Behind the electrics of a crane's cabinet stands a wall that joins its floor to its roof and holds the rear edges of two removable side covers. The floor plate's top is 426 mm and the roof's underside 1,017 mm above the hall floor, and the covers' inner faces are 476 mm apart. Each cover takes M5 screws 18 mm forward of the wall's outer face, at heights of 442 and 1,001 mm, and weighs about 6 kg. The supply cable, 15 mm thick, and two thin leads enter from the mast behind, at mid-width and 900 mm height. The crane shakes as it runs. 120 are built a year.

The covers need something to screw into at each side, and the wall needs stiff edges. A fold does both, so the wall is a shallow channel in 2 mm DC01: 476 wide, 591 high, with a 32 mm return along each side. It is cut by laser, folded twice and welded to floor and roof.

Two millimetres of sheet hold too little thread for M5. The returns therefore have 6.4 mm holes for clinch nuts, 18 mm from the outer face, with 11 mm of sheet left in front of them. The nuts stay put when a cover comes off, and nobody has to reach behind.

One 50 mm hole at 900 mm height takes a rubber grommet with a 40 mm bore. All three cables pass through it, and the rubber keeps the sheet's edge from chafing them as the crane shakes.

The model, in CadQuery:

```python
"""Cabinet back. It has a return on each side for the covers' nuts; its outer face lies on y = 0.

It is drawn turned half round: the cabinet's front lies toward +y, against FORE. z = 0 is the hall floor.
"""

import cadquery as cq

CLINCH_HOLE = 6.4  # self-clinching nut M5
RAIL_H = 108
SOLE_T = 10
SHIM_T = 2
SOLE_TOP = SHIM_T + SOLE_T
RAIL_TOP = SOLE_TOP + RAIL_H
WHEEL_D = 280
AXLE_Z = RAIL_TOP + WHEEL_D / 2
HEAD_TOP = 150
HEAD_LID_T = 12
GROMMET_HOLE = 50
FEED_Z = 900
CABINET_W = 480
CABINET_TOP = 1020
SHEET_T = 2
RETURN = 32
ROOF_T = 3
FLOOR_T = 4
FLOOR_Z = AXLE_Z + HEAD_TOP + HEAD_LID_T
FLOOR_TOP = FLOOR_Z + FLOOR_T
ROOF_Z = CABINET_TOP - ROOF_T
COVER_SCREW_IN = 18
CABINET_LUG = 32
COVER_SCREW_Z = [FLOOR_TOP + CABINET_LUG / 2, ROOF_Z - CABINET_LUG / 2]
RIGHT = (1, 0, 0)
FORE = (0, -1, 0)


def channel(w, h, t, r, length):
    """Sheet folded to a U: w wide outside, its back on y = 0, its legs reaching to y = h."""
    outside = (
        cq.Workplane("XY")
        .box(w, h, length, centered=(True, False, False))
        .edges("|Z and <Y")
        .fillet(r + t)
    )
    inside = (
        cq.Workplane("XY", origin=(0, t, 0))
        .box(w - 2 * t, h - t, length, centered=(True, False, False))
        .edges("|Z and <Y")
        .fillet(r)
    )
    return outside.cut(inside)


PANEL_W = CABINET_W - 2 * SHEET_T

clinch_holes = (
    cq.Workplane("YZ")
    .pushPoints([(COVER_SCREW_IN, z) for z in COVER_SCREW_Z])
    .circle(CLINCH_HOLE / 2)
    .extrude(PANEL_W / 2, both=True)
)
grommet_hole = (
    cq.Workplane(cq.Plane((0, 0, FEED_Z), RIGHT, FORE))
    .circle(GROMMET_HOLE / 2)
    .extrude(-SHEET_T)
)

back = (
    channel(PANEL_W, RETURN, SHEET_T, SHEET_T, ROOF_Z - FLOOR_TOP)
    .translate((0, 0, FLOOR_TOP))
    .cut(clinch_holes)
    .cut(grommet_hole)
)

result = back
```
